- Floor of a sideboard, visible when the doors open.
- Datum: front edge of the opening, and its centreline.
- Opening: 2216 × 416 between rails. Ledges 25 wide, along all sides, lie 18 below the rails' top; the floor finishes flush.
- Ledge screws, 4 mm, enter 15 from below, 12.5 from the edges: at ±360 and ±960 along front and rear, and 48 and 368 back at each end.
- Divider on the centreline: 8 mm dowels, 11 deep, 80, 208 and 336 back.
- Three bottle rails, 153, 258 and 363 back, fixed from below at 154 and 874 right.
- Two door stops: 4 mm screws, 15 deep, 32 back, at 479 and 549 either side.
- Loads: 50 kg spread; 750 N through the divider.
- 35 to 65% humidity. 200 a year.

A solid board 416 mm deep would move about 4 mm with the seasons inside a closed frame. Oak-faced plywood hardly moves, and rails hide its edges, so a plain sawn rectangle does. I cut it to 2215.4 × 415.4 mm, 0.6 short each way, so that it cannot hold the frame's joints open.

At 18 mm it fills the step above the ledges. Between them it spans only 366 mm; all 50 kg on a strip 300 mm wide gives 500 × 366 / 8 / (300 × 18² / 6) = 1.4 MPa. The divider reaches over the front and rear ledges, so its load goes straight into them.

The rest is drilling in a jig. Pilot holes from either face stop 2.5 mm short of the other, and the dowel holes are 11.5 deep. Only the bottle-rail screws pass through, countersunk underneath.

CAD program (CadQuery, mm):

```python
"""Bottom. The origin is in the middle of its underside, 208 mm behind the opening's front edge; the front is towards -Y."""

import cadquery as cq

LEFT = -1
RIGHT = 1
SIDES = (LEFT, RIGHT)
WIDTH, DEPTH = 2280, 480
POST_W = 110
FRAME_T = 32
SPAN, INNER_W, INNER_D = WIDTH - 2 * POST_W, WIDTH - 2 * FRAME_T, DEPTH - 2 * FRAME_T
END_PLAY = 0.5
SHORT = 0.6  # boards that lie between posts or rails are cut so much short, so that the shoulders close
BOARD = 18
CLEAT = 25
DOWEL, DOWEL_IN_FACE, DOWEL_ROW = (8, 30), 11, (-128, 0, 128)
PANEL_SCREW_ROW = {SPAN: (-960, -360, 360, 960), INNER_D: (-160, 160)}
UNIT = 102
DOOR = 5 * UNIT
DOOR_GAP = 4
STOP_T = 15
STOP_SCREW_PITCH = 70
STOP_SCREW_X = 32
DOOR_PITCH = DOOR + DOOR_GAP
SYSTEM_D = 5
BOTTLES = 10
BOTTLE_PITCH = 90
RACK_Y = (-55, 50, 155)
CASE_SCREW = (4, 40)
SHORT_SCREW = (4, 30)
PILOT, CLEAR = {6.3: SYSTEM_D, 4: 2.8, 3.5: 2.5, 3: 2.1}, {6.3: 6.5, 4: 4.5, 3.5: 3.9, 3: 3.4}

PANEL_SCREWS = [(x, side * (INNER_D - CLEAT) / 2) for side in SIDES for x in PANEL_SCREW_ROW[SPAN]]
PANEL_SCREWS += [(side * (INNER_W - CLEAT) / 2, y) for side in SIDES for y in PANEL_SCREW_ROW[INNER_D]]
STOP_SCREWS = [
    (door * DOOR_PITCH + side * STOP_SCREW_PITCH / 2, STOP_SCREW_X - INNER_D / 2)
    for door in SIDES
    for side in SIDES
]
RACK_SCREWS = [(DOOR_PITCH + side * (BOTTLES / 2 - 1) * BOTTLE_PITCH, y) for y in RACK_Y for side in SIDES]

part = cq.Workplane("XY").box(INNER_W - SHORT, INNER_D - SHORT, BOARD, centered=(True, True, False))

# Top face: sockets for the divider's dowels, pilots for the door stops
part = (
    part.faces(">Z").workplane(origin=(0, 0, 0))
    .pushPoints([(0, y) for y in DOWEL_ROW])
    .hole(DOWEL[0], DOWEL_IN_FACE + END_PLAY)
)
part = (
    part.faces(">Z").workplane(origin=(0, 0, 0))
    .pushPoints(STOP_SCREWS)
    .hole(PILOT[SHORT_SCREW[0]], SHORT_SCREW[1] + END_PLAY - STOP_T)
)

# Underside, where the workplane's y axis points to the front: pilots for the cleats, countersinks for the racks
part = (
    part.faces("<Z").workplane(origin=(0, 0, 0))
    .pushPoints([(x, -y) for x, y in PANEL_SCREWS])
    .hole(PILOT[CASE_SCREW[0]], CASE_SCREW[1] + END_PLAY - CLEAT)
)
part = (
    part.faces("<Z").workplane(origin=(0, 0, 0))
    .pushPoints([(x, -y) for x, y in RACK_SCREWS])
    .cskHole(CLEAR[CASE_SCREW[0]], 2 * CASE_SCREW[0], 90)
)

result = part
```
